- Carries a servo motor's brake, rear bearing, resolver, feedback board and terminal box. Datum: front joint on the axis, positive rearward.
- Stator housing: bore 75, 7 deep; 81 mm square. Four M4 tie screws at x ±36, y ±22.5, heads behind; dowel 5 mm at (22.5, -36).
- Brake: flange 60 mm across on a face at 29, spigot 31.97 mm that centres it in the bearing's seat and reaches to 30.8, a shim short of the outer ring, three M3 at radius 26.5 (75°, 195°, 315°), 4 mm dowel at 225°.
- Bearing 32 × 10, from 31 to 41, fixed rearward; 75 N.
- Resolver: 36.83 mm, seat at 43.5, three M3 clamps at radius 21.5.
- Board: 65 mm, at 67.5, three M3 at radius 28.5 (30°, 150°, 270°).
- Cover: joint at 84.5, spigot 70, four M3.
- Terminal box: seat 43 above the axis, centred at 43, four M4 at ±22.5 × ±37.5, two M3 at ±17.5. Leads reach it from both sides of the bearing.
- Protective earth: M4 for a ring terminal, on bare metal inside the box's opening, at x 16, 40 above the axis and 31 behind the joint.
- IP65; 10,000 a year.

So many seats and bosses in one piece call for a die casting, in A380, with the fits, faces and threads machined.

- Two round rooms are cored from the ends and meet at a 4 mm wall. The brake bolts to its front, and the bearing sits in its middle.
- Spigot, brake face and bearing seat are turned in one chucking, so the rotor runs true to the stator. The 31.99 mm seat grips a 32 mm outer ring by 0.01 mm. With the seat's K7 and the ring's own tolerance, that can be anything from 0.018 mm of grip to 0.018 mm of play. On this diameter aluminium outgrows steel by about 0.0003 mm per kelvin, so the drawn grip is gone about 33 K above room temperature, and the tightest about 60 K above it. A shoulder at 41 then stops the ring rearward, and the brake's spigot with its shim stops it forward.
- Behind the wall, a boss holds the resolver, with three clamp bosses beside it and three posts for the board.
- On top, a slide forms a wiring pocket. Its floor follows the round rooms and leaves walls of about 2 mm or more. Two windows bring leads up, one on each side of the wall.
- A matching hollow underneath removes what would be a thick bottom band.
- Ears 6 mm thick take the tie screws. The flanks behind them slope inward to clear heads and key.

The part in CadQuery (millimetres):

```python
"""Rear housing.

z runs rearward from the front joint, and y up. Stations and the values named _AT count from the motor's mounting face, 149 mm ahead of that joint.
"""

from math import cos, radians, sin, tan
import cadquery as cq

LEAD_IN, CAST_R, SOFT_R = 0.5, 1.5, 0.7
BODY, BAND, CHANNEL_R, EDGE_R = 81, 54, 7, 1.5
JOINT_AT = 149
REAR_SEAT_D = 75
TIE_X = 36
TIE_Y = 22.5
TIE_HOLE = 4.5
DOWEL_D = 5
DOWEL_L = 10
DOWEL_HOLE = 6.5
DOWEL_PRESS = 0.02
SPIGOT_L, SPIGOT_PLAY = 6, 0.04
GROOVE_W = 2
GROOVE_DEPTH = 1.2
GROOVE_LAND = 2
COVER_AT = 233.5
REAR_L, REAR_DRAFT = COVER_AT - JOINT_AT, 0.6
REAR_W, EAR_L, SIDE_BAND = 80.4, 6, 35
FLANK_FOOT, FLANK_TOP, FLANK_R = 34.5, 31.5, 3
PAD_W, PAD_L, PAD_R, PAD_Y = 51.6, 81.5, 3, 43
BRAKE_ROOM_D, REAR_ROOM_D, ROOM_DRAFT = 68.6, 67, 1.3  # the first at its mouth, the second at its floor
WALL_AT, WALL_T = 178, 4  # bearing wall
BRAKE_ROOM_L = WALL_AT - JOINT_AT + SPIGOT_L + 1
BRAKE_FACE_D = BRAKE_ROOM_D - 2 * BRAKE_ROOM_L * tan(radians(ROOM_DRAFT))
REAR_BEARING_AT, REAR_THROAT_D = 180, 27
RESOLVER_AT, RESOLVER_BOSS_D, RESOLVER_SEAT_L = 192.5, 44, 7
CLAMP_PCR, CLAMP_BOSS_D, CLAMP_ANGLES = 21.5, 7, (0, 120, 240)
BOARD_AT, POST_PCR, POST_D, POST_ANGLES = 216.5, 28.5, 6.5, (30, 150, 270)
BRAKE_PCR, BRAKE_ANGLES = 26.5, (75, 195, 315)
BRAKE_PIN_D = 4
BRAKE_PIN_ANGLE = 225
POCKET_END, POCKET_ARCH, POCKET_FLOOR = 33.5, 36.5, 31  # wiring pocket under the box
HOLLOW_W, HOLLOW_L, HOLLOW_AT, HOLLOW_ARCH = 46, 69, 191, 37.5  # cored out of the bottom band
FRONT_WINDOW, REAR_WINDOW = (0, 166, 31, 16, 6), (-7.5, 215, 15, 16, 3)  # x, station, width, length, corner
WINDOW_DEPTH = 17
M3_HOLE = 3.4
M3_TAPPED, M4_TAPPED, COVER_TAPPED = 7, 9, 5.5
COVER_SEAT_D = 70
COVER_SCREW_X, COVER_SCREW_Y = 35.8, 13
BOX_AT = 192
BOX_R = 4
BOX_DRAFT = 2
BOX_SCREW_X, BOX_SCREW_Y = 22.5, 37.5
OPEN_W, OPEN_L, OPEN_CHAMFER = 43, 70, 7.5  # opening of the lid
CARRIER_SCREW_X = 17.5
LUG_D = 7
EARTH_X, EARTH_Y, EARTH_Z, EARTH_BOSS_D, EARTH_SEAT_D = -16, -12, -3, 8, 8.5
SEAT_DEPTH = 0.3
REAR_BEARING = (12, 32, 10, 18.4)  # 6201
REAR_BEARING_SEAT = REAR_BEARING[1] - 0.01  # K7
RESOLVER_D = 36.83
RESOLVER_SEAT = RESOLVER_D + 0.03
SIGNS = ((1, 1), (-1, 1), (-1, -1), (1, -1))
TIES = [(sx * TIE_X, sy * TIE_Y) for sx, sy in SIGNS]
DOWEL = (TIE_Y, -TIE_X)
BOX_SCREWS = [(sx * BOX_SCREW_X, sy * BOX_SCREW_Y) for sx, sy in SIGNS]
CARRIER_SCREWS = [(-CARRIER_SCREW_X, 0), (CARRIER_SCREW_X, 0)]
COVER_SCREWS = [(COVER_SCREW_X, COVER_SCREW_Y), (-COVER_SCREW_Y, COVER_SCREW_X),
                (-COVER_SCREW_X, -COVER_SCREW_Y), (COVER_SCREW_Y, -COVER_SCREW_X)]
OUTERMOST = ">X or <X or >Y or <Y"


def level(z):
    return cq.Plane((0, 0, z), (1, 0, 0), (0, 0, 1))


def pad_plane(rise=0):
    """The box's axes on the rear housing."""
    return cq.Plane((0, PAD_Y + rise, BOX_AT - JOINT_AT), (-1, 0, 0), (0, 1, 0))


def polar(radius, angle):
    return radius * cos(radians(angle)), radius * sin(radians(angle))


CLAMPS = [polar(CLAMP_PCR, a) for a in CLAMP_ANGLES]
POSTS = [polar(POST_PCR, a) for a in POST_ANGLES]
BRAKE_SCREWS = [polar(BRAKE_PCR, a) for a in BRAKE_ANGLES]
BRAKE_PIN = polar(BRAKE_PCR, BRAKE_PIN_ANGLE)


def half_section(points):
    """A section to revolve about z, from (diameter, z) points."""
    return cq.Workplane("XZ").polyline([(d / 2, z) for d, z in points]).close()


def cored_ring(inside, outside, floor, depth, angle):
    """The section of a ring-shaped hollow in a casting: drafted toward +z, and rounded at its floor."""
    flare = 2 * depth * tan(radians(angle))
    points = [(inside / 2, floor), (outside / 2, floor), ((outside + flare) / 2, floor + depth), ((inside - flare) / 2, floor + depth)]
    section = cq.Sketch().polygon(points + points[:1]).vertices("<Y").fillet(CAST_R)
    return cq.Workplane("XZ").placeSketch(section)


def spigot_cut(seat_d, root, way):
    """What is turned off round a spigot that enters a seat: its fit, O-ring groove and lead-in."""
    d, groove, clear = seat_d - SPIGOT_PLAY, seat_d - 2 * GROOVE_DEPTH, seat_d + 6
    points = [(d, 0), (d, GROOVE_LAND), (groove, GROOVE_LAND), (groove, GROOVE_LAND + GROOVE_W), (d, GROOVE_LAND + GROOVE_W),
              (d, SPIGOT_L - LEAD_IN), (d - 2 * LEAD_IN, SPIGOT_L), (clear, SPIGOT_L), (clear, 0)]
    return half_section([(dia, root + way * z) for dia, z in points])


def disc(d, plane="XY", places=((0, 0),)):
    return cq.Workplane(plane).pushPoints(list(places)).circle(d / 2)


def rounded(width, height, radius, place=(0, 0)):
    return cq.Sketch().push([place]).rect(width, height).reset().vertices().fillet(radius)


def four_quarters(quarter):
    """A polygon from the corners in its first quarter."""
    points = [(sx * x, sy * y) for sx, sy in SIGNS for x, y in quarter[::sx * sy]]
    return cq.Sketch().polygon(points + points[:1])


def body_outline():
    """The stator housing's square, with a channel at each corner for the mounting screws."""
    return (
        four_quarters([(BODY / 2, BAND / 2), (BAND / 2, BAND / 2), (BAND / 2, BODY / 2)])
        .vertices(f"not ({OUTERMOST})").fillet(CHANNEL_R)
        .reset().vertices(OUTERMOST).fillet(EDGE_R)
    )


def rear_outline():
    """The rear housing's outline: narrow side bands, and flanks that slope to the top and bottom bands."""
    top = (BAND - BODY + REAR_W) / 2
    return (
        four_quarters([(REAR_W / 2, SIDE_BAND / 2), (FLANK_FOOT, SIDE_BAND / 2), (top, FLANK_TOP), (top, REAR_W / 2)])
        .vertices(f"not ({OUTERMOST})").fillet(FLANK_R)
        .reset().vertices(OUTERMOST).fillet(EDGE_R)
    )


def opening():
    """The lid's opening."""
    x, y = OPEN_W / 2, OPEN_L / 2
    return four_quarters([(x, y - OPEN_CHAMFER), (x - OPEN_CHAMFER, y)]).vertices().fillet(BOX_R)


def band_pocket(plane, outline, floor, arch):
    """A pocket in the top or bottom band, from its outline at the pad's height; its floor follows the round rooms inside."""
    return (
        cq.Workplane(plane).placeSketch(outline)
        .extrude(POCKET_FLOOR - PAD_Y - 1, taper=BOX_DRAFT)
        .faces(floor).edges().fillet(SOFT_R)
        .cut(disc(2 * arch).extrude(REAR_L))
    )


def bottom_pocket():
    below = cq.Plane((0, -PAD_Y - 1, HOLLOW_AT - JOINT_AT), (1, 0, 0), (0, -1, 0))
    return band_pocket(below, rounded(HOLLOW_W, HOLLOW_L, PAD_R), ">Y", HOLLOW_ARCH)


def wiring_pocket():
    """The pocket under the box, round three screw bosses, and its two windows into the housing."""
    outline = opening().reset().push([(0, POCKET_END + OPEN_L / 2)]).rect(OPEN_W, OPEN_L, mode="s").reset()
    pocket = band_pocket(pad_plane(1), outline, "<Y", POCKET_ARCH)
    for x, y, top, d in [(x, y, 1, LUG_D) for x, y in CARRIER_SCREWS] + [(EARTH_X, EARTH_Y, EARTH_Z + SEAT_DEPTH, EARTH_BOSS_D)]:
        height = top + PAD_Y - POCKET_FLOOR
        width = d + 2 * height * tan(radians(BOX_DRAFT))
        pocket = pocket.cut(
            cq.Workplane(pad_plane(top - height))
            .pushPoints([(x + (d if x > 0 else -d) / 2, y)])
            .slot2D(d + width, width)
            .extrude(height, taper=BOX_DRAFT)
        )
    for x, station, width, length, corner in (FRONT_WINDOW, REAR_WINDOW):
        window = rounded(width, length, corner, (-x, station - BOX_AT))
        pocket = pocket.union(cq.Workplane(pad_plane()).placeSketch(window).extrude(-WINDOW_DEPTH, taper=BOX_DRAFT))
    return pocket


def brake_room():
    mouth, floor = -SPIGOT_L - 1, WALL_AT - JOINT_AT
    return half_section([(0, mouth), (BRAKE_ROOM_D, mouth), (BRAKE_FACE_D, floor), (0, floor)]).revolve()


def rear_room():
    """The room behind the bearing wall, round the resolver's boss, its clamp bosses and the board's posts."""
    floor = WALL_AT + WALL_T - JOINT_AT
    boss_l = RESOLVER_AT + RESOLVER_SEAT_L - WALL_AT - WALL_T
    post_l, depth = BOARD_AT - WALL_AT - WALL_T, COVER_AT - WALL_AT - WALL_T + 2
    room = (
        cored_ring(RESOLVER_BOSS_D, REAR_ROOM_D, floor, depth, ROOM_DRAFT).revolve()
        .union(disc(RESOLVER_BOSS_D, level(floor + boss_l)).extrude(depth - boss_l))
        .cut(disc(CLAMP_BOSS_D + 1, level(floor), CLAMPS).extrude(boss_l, taper=ROOM_DRAFT))
    )
    for angle in POST_ANGLES:
        room = room.cut(
            cq.Workplane(level(floor))
            .pushPoints([polar(POST_PCR + POST_D / 2, angle)])
            .slot2D(2 * POST_D + 1.5, POST_D + 1.5, angle)
            .extrude(post_l, taper=ROOM_DRAFT)
        )
    return room


def rear_casting():
    pad = cq.Workplane(pad_plane(POCKET_ARCH - PAD_Y)).placeSketch(rounded(PAD_W, PAD_L, PAD_R))
    return (
        cq.Workplane("XY").placeSketch(rear_outline()).extrude(REAR_L, taper=REAR_DRAFT)
        .union(cq.Workplane("XY").placeSketch(body_outline()).extrude(EAR_L, taper=REAR_DRAFT))
        .union(disc(REAR_SEAT_D).extrude(-SPIGOT_L))
        .union(pad.extrude(PAD_Y - POCKET_ARCH, taper=BOX_DRAFT))
        .cut(brake_room())
        .cut(rear_room())
        .cut(wiring_pocket())
        .cut(bottom_pocket())
    )


wall, seat_end = WALL_AT - JOINT_AT, REAR_BEARING_AT + REAR_BEARING[2] - JOINT_AT
resolver, boss_end = RESOLVER_AT - JOINT_AT, RESOLVER_AT + RESOLVER_SEAT_L - JOINT_AT
seat, resolver_seat = REAR_BEARING_SEAT, RESOLVER_SEAT
housing = (
    rear_casting()
    .cut(spigot_cut(REAR_SEAT_D, 0, -1).revolve())
    .cut(half_section([
        (0, -SPIGOT_L), (BRAKE_ROOM_D + 2 * LEAD_IN, -SPIGOT_L),
        (BRAKE_ROOM_D - 2 * LEAD_IN, 2 * LEAD_IN - SPIGOT_L), (0, 2 * LEAD_IN - SPIGOT_L)]).revolve())  # the leads pass this edge
    .cut(half_section([
        (0, wall), (seat + 2 * LEAD_IN, wall), (seat, wall + LEAD_IN), (seat, seat_end), (REAR_THROAT_D, seat_end),
        (REAR_THROAT_D, resolver), (resolver_seat, resolver), (resolver_seat, boss_end - LEAD_IN),
        (resolver_seat + 2 * LEAD_IN, boss_end), (0, boss_end)]).revolve())
    .cut(half_section([
        (0, REAR_L - SPIGOT_L - 1), (COVER_SEAT_D, REAR_L - SPIGOT_L - 1), (COVER_SEAT_D, REAR_L - 2 * LEAD_IN),
        (COVER_SEAT_D + 2 * LEAD_IN, REAR_L), (0, REAR_L)]).revolve())
    .cut(disc(TIE_HOLE, places=TIES).extrude(EAR_L))
    .cut(disc(DOWEL_D - DOWEL_PRESS, places=[DOWEL]).extrude(DOWEL_L / 2))
    .cut(disc(DOWEL_D - 0.2, places=[DOWEL]).extrude(DOWEL_HOLE))
    .cut(disc(M3_HOLE, level(wall), BRAKE_SCREWS).extrude(WALL_T))
    .cut(disc(BRAKE_PIN_D - DOWEL_PRESS, level(wall), [BRAKE_PIN]).extrude(WALL_T))
)
for plane, places, depth in ((level(boss_end), CLAMPS, M3_TAPPED), (level(BOARD_AT - JOINT_AT), POSTS, M3_TAPPED),
                             (level(REAR_L), COVER_SCREWS, COVER_TAPPED), (pad_plane(), CARRIER_SCREWS, M3_TAPPED)):
    housing = housing.cut(disc(3, plane, places).extrude(-depth)).cut(disc(2.5, plane, places).extrude(-depth - 1))
earth = (pad_plane(EARTH_Z), [(EARTH_X, EARTH_Y)])
housing = housing.cut(disc(EARTH_SEAT_D, *earth).extrude(-EARTH_Z))
for holes in ((pad_plane(), BOX_SCREWS), earth):
    housing = housing.cut(disc(4, *holes).extrude(-M4_TAPPED)).cut(disc(3.3, *holes).extrude(-M4_TAPPED - 1.2))

result = housing
```
